Two arms, one on each side, carry a pipetting head in front of a machine's column. They reach the lift inside through slots in a sheet panel. Zero is the head's centreline at its block's underside, lift at the top; y points to the rear.

- Head block: side face 90 mm long, centred, 53 mm high.
- Lift bridge: side face from y = 87 to 109, z = -5 to 105, in line with the block's.
- Load: 950 N upward per arm at y = 0.
- Slot: 10 mm wide with round ends, z = -93 to 108, in a panel at y = 75 to 76.5. The lift descends 92 mm.
- A fixed shelf lies behind the panel at z = 105.
- On top, at z = 159, the arms carry a motor plate 60 mm deep. Below, at z = -6.5, they carry a shroud's sheet floor.
- Shroud: 15.5 mm beside the block.
- The head comes off for service and must return exactly.
- 600 a year.

The slot is 10 mm wide, so the arm is a flat plate 8 mm thick with 1 mm free on each side. It is milled from aluminium 6061 and black anodised. Every hole in its face goes right through, so the same part serves left and right.

Strength comes from height. Behind the head the plate is 97 mm high, and at the bridge's front edge it sees 950 x 87 / (8 x 97² / 6) = 6.6 MPa.

Its lower edge steps up by 10.5 mm at y = 65, before the panel. With the lift down, the arm then ends where the slot's round end begins. The rear part's top stays 4 mm under the shelf. The front part rises to the motor plate and narrows to its 60 mm. The inside corners have radii of 7 and 10 mm for the cutter.

Four M6 screws hold the arm to the bridge and four M5 to the block. Two dowels at each joint bring the head back to its place.

The model, in FreeCAD:

```python
"""Arm. x = 0 is the middle of its thickness, and z = 0 its lower edge, 6.5 mm under the block's underside.

The constants count heights from the bench, where the block's underside is at 271.
"""

import FreeCAD as App
import Part
from FreeCAD import Vector


def grid(us, vs):
    return [(u, v) for u in us for v in vs]


def pair(a, middle=0):
    return middle - a, middle + a


def row(count, pitch, middle=0):
    return [middle + (k - (count - 1) / 2) * pitch for k in range(count)]


def shifted(points, du, dv):
    return [(u + du, v + dv) for u, v in points]


TIP_SEAT = 7
PITCH = {3: 0.5, 4: 0.7, 5: 0.8, 6: 1}
CLEAR = {3: 3.4, 4: 4.5, 5: 5.5, 6: 6.6}
PIN_FIT = 0.02
SHEET = 1.5
GUIDE_H = 16
DOWEL_D = 6  # at the joints with the bridge and the block
COLUMN_Y = 75
REAR_Y = 187
FRAME_Y = (COLUMN_Y + REAR_Y) / 2
ARM_X, SLOT_W, SLOT_Z = 75, 10, (178, 379)
UPRIGHT_T = 12
UPRIGHT_FRONT = FRAME_Y - UPRIGHT_T / 2
LIFT = 92
BRIDGE_T = 22
ARM_T = 8
BRIDGE_Y = UPRIGHT_FRONT - GUIDE_H - BRIDGE_T / 2
LIFT_Z = 320
ARM_SCREWS, ARM_DOWELS = grid([BRIDGE_Y], pair(33, LIFT_Z) + pair(14, LIFT_Z)), grid([BRIDGE_Y], pair(23.5, LIFT_Z))
SHROUD_Z = 261
FLOOR_Z = SHROUD_Z + 2
FLOOR_SCREWS = grid(pair(ARM_X), (-36, 60))
ARM_Z, ARM_TAIL_Z, ARM_TOP_W = FLOOR_Z + SHEET, 372, 60
ARM_NECK = 65, SLOT_Z[0] + SLOT_W / 2 + LIFT  # y and z of the step that keeps the arm off its slot's end
EJECTOR_T = 10
EJECTOR_STEP = 0.7
EJECTOR_STEPS = row(5, 9, 27)
EJECTOR_RISE = len(EJECTOR_STEPS) * EJECTOR_STEP
BLOCK_W = 90
BLOCK_H = 53
BLOCK_Z = SHROUD_Z + EJECTOR_T
BLOCK_TOP = BLOCK_Z + BLOCK_H
BLOCK_SCREWS = grid(pair(14), pair(16, BLOCK_Z + BLOCK_H / 2))
BLOCK_DOWELS = grid(pair(38), [BLOCK_Z + 15])
DRAW, BLOW_OUT = 26, 2  # 23.9 mm is 300 microlitres; the rest is for the air cushion and homing
EJECTOR_GAP, STRIP = 1.5, EJECTOR_RISE + TIP_SEAT  # after blow-out the ejector stands so far over the collars; then it pushes all tips right off
STROKE = DRAW + BLOW_OUT + EJECTOR_GAP + STRIP
SEAL_PLATE_T = 5
RETAINER_T = 6
PISTON_PLATE_T = 10
RETAINER_Z = BLOCK_TOP + SEAL_PLATE_T + STROKE
PISTON_PLATE_Z = RETAINER_Z + RETAINER_T
TOWER_H = 45
TOWER_Z = PISTON_PLATE_Z + PISTON_PLATE_T
MOTOR_PLATE_Z = TOWER_Z + TOWER_H
MOTOR_PLATE_SCREWS = grid(pair(ARM_X), pair(20))


def on(way, level, points):
    """Places on a face that looks along way, at that level; points hold the two other coordinates."""
    k = "XYZ".index(way[1])
    normal = Vector(*[float(way[0] + "1") * (n == k) for n in range(3)])
    return [(Vector(*p[:k], level, *p[k:]), normal) for p in points]


def drill(shape, places, d, depth):
    return shape.cut([Part.makeCylinder(d / 2, depth, point, normal * -1) for point, normal in places])


def tap(shape, places, m, depth):
    shape = drill(shape, places, m, depth)
    return drill(shape, places, m - PITCH[m], depth + 3 * PITCH[m])


def dowel_way(shape, places, depth):
    return drill(shape, places, DOWEL_D + PIN_FIT, depth)


def fillet_corner(shape, y, z, radius):
    """Rounds the edge that runs along x through y, z."""
    middle = Vector(0, y, z)
    return shape.makeFillet(radius, [e for e in shape.Edges if e.CenterOfMass.distanceToPoint(middle) < 0.01])


front, back, tail, top = -BLOCK_W / 2, BRIDGE_Y + BRIDGE_T / 2, ARM_TAIL_Z - ARM_Z, MOTOR_PLATE_Z - ARM_Z
neck, rise = ARM_NECK[0], ARM_NECK[1] - ARM_Z

side = [(front, 0), (neck, 0), (neck, rise), (back, rise), (back, tail), (-front, tail), (ARM_TOP_W / 2, top), (-ARM_TOP_W / 2, top), (front, tail)]
outline = Part.makePolygon([Vector(-ARM_T / 2, y, z) for y, z in side + side[:1]])
arm = Part.Face(outline).extrude(Vector(ARM_T, 0, 0))
arm = fillet_corner(arm, -front, tail, 10)
arm = fillet_corner(arm, neck, rise, 7)

arm = drill(arm, on("+X", ARM_T / 2, shifted(ARM_SCREWS, 0, -ARM_Z)), CLEAR[6], ARM_T)
arm = drill(arm, on("+X", ARM_T / 2, shifted(BLOCK_SCREWS, 0, -ARM_Z)), CLEAR[5], ARM_T)
arm = dowel_way(arm, on("+X", ARM_T / 2, shifted(ARM_DOWELS + BLOCK_DOWELS, 0, -ARM_Z)), ARM_T)
arm = tap(arm, on("+Z", top, [(0, y) for x, y in MOTOR_PLATE_SCREWS if x > 0]), 4, 11.5)
arm = tap(arm, on("-Z", 0, [(0, y) for x, y in FLOOR_SCREWS if x > 0]), 3, 7.5)

result = arm.removeSplitter()
Part.show(result)
```
